We need 3,000 spools a year for a 3/2 air valve, 2.5 to 8 bar. Measure z from the piston end, at rest.

The body's bore is 13 mm up to z=12.8, then 12 mm. Galleries 14.8 mm across and 3.4 wide lie at z=14.5 (inlet), 23 (outlet) and 31.5 (exhaust), with 1.5 mm ramps at their edges. The spool moves 5 mm, until it meets a cover at z=42. At rest the inlet is blocked and the outlet vents; shifted, inlet feeds outlet.

A 9 mm piston rod pushes on the end, and its 5 mm nose reaches 6.5 mm inside. The return spring is 7.4 mm across and 23 long at rest, with its far end at z=47. Its room must breathe through the spool and the nose.

Seals: two ovals 7.5 x 12.3 x 1.4 mm, and O-rings 10 x 1.5 and 9 x 1.5 for the ends. The end stop takes 200 N.

A stop at 42 mm and a 5 mm stroke make the spool 37 mm long. It is turned from aluminium, with lands and grooves in one chucking so that they run true, then hard anodised against wear.

The switching seals sit 3.5 mm apart, the gallery pitch of 8.5 less the stroke. At each end of the stroke one is in the middle of a land while the other stands free in the outlet gallery. Their grooves go down to 7.5 mm, so a seal lifted to the gallery's wall keeps about 1 mm in its groove.

The 7.5 mm middle land throttles the air while a seal crosses a ramp. Waists of 9.3 mm leave the flow a ring of 45 mm² in the bore.

The end O-rings are squeezed only 10%, for low drag.

A 7.7 mm pocket, 13 deep, takes the spring, and a 3 mm hole lets its room breathe. The wall round the pocket is 0.8 mm, or 21 mm²; 200 N gives 9 MPa there.

CAD program (FreeCAD, mm):

```python
"""Spool."""

import FreeCAD as App
import Part
from FreeCAD import Vector

BODY_L = 38
BORE, HEAD_BORE = 12, 13  # on this step the supply helps the return spring, with 2 N a bar
NECK_L = 4
PORT_STEP = 8.5  # pitch of the body's galleries
OUTLET_Y = BODY_L / 2
STROKE, SPOOL_PLAY, WAIST_D, HEAD_LAND, MID_LAND, TAIL_LAND = 5, 0.1, 9.3, 7, 7.5, 3.8  # the middle land throttles the air while a seal crosses a ramp
SPOOL_D, HEAD_D, SPOOL_L, SPOOL_MID = BORE - SPOOL_PLAY, HEAD_BORE - SPOOL_PLAY, NECK_L + BODY_L - STROKE, NECK_L + OUTLET_Y - STROKE / 2
GROOVE_H = 1.35
GROOVE_W = 2
SEAL_ID = 7.5
SEAL_GROOVE = 1.6
END_GROOVES = [(HEAD_BORE - 2 * GROOVE_H, GROOVE_W, HEAD_LAND / 2), (BORE - 2 * GROOVE_H, GROOVE_W, SPOOL_L - TAIL_LAND / 2)]  # diameter, width, place
MID_GROOVES = [(SEAL_ID, SEAL_GROOVE, SPOOL_MID + side * (PORT_STEP - STROKE) / 2) for side in (-1, 1)]
WAISTS = [(HEAD_LAND, SPOOL_MID - MID_LAND / 2), (SPOOL_MID + MID_LAND / 2, SPOOL_L - TAIL_LAND)]
POCKET_D = 7.7
SPOOL_POCKET = 13
BREATHER = 3
NOSE_SEAT = (5.5, 7)
BREAK = 0.3


def ring(d, z0, z1):
    """The room around diameter d between two heights."""
    base = Vector(0, 0, z0)
    return Part.makeCylinder(BORE, z1 - z0, base).cut(Part.makeCylinder(d / 2, z1 - z0, base))


head = Part.makeCylinder(HEAD_D / 2, HEAD_LAND)
stem = Part.makeCylinder(SPOOL_D / 2, SPOOL_L - HEAD_LAND, Vector(0, 0, HEAD_LAND))
spool = head.fuse(stem)
end_edges = [e for e in spool.Edges if e.CenterOfMass.z < 0.01 or e.CenterOfMass.z > SPOOL_L - 0.01]
spool = spool.makeChamfer(BREAK, end_edges)
for d, width, z in END_GROOVES + MID_GROOVES:
    spool = spool.cut(ring(d, z - width / 2, z + width / 2))
for z0, z1 in WAISTS:
    spool = spool.cut(ring(WAIST_D, z0, z1))

# the spring's room breathes through the spool and the piston rod's nose
spool = spool.cut(Part.makeCylinder(BREATHER / 2, SPOOL_L))
spool = spool.cut(Part.makeCylinder(POCKET_D / 2, SPOOL_POCKET, Vector(0, 0, SPOOL_L - SPOOL_POCKET)))
spool = spool.cut(Part.makeCylinder(NOSE_SEAT[0] / 2, NOSE_SEAT[1]))

result = spool.removeSplitter()
Part.show(result)
```
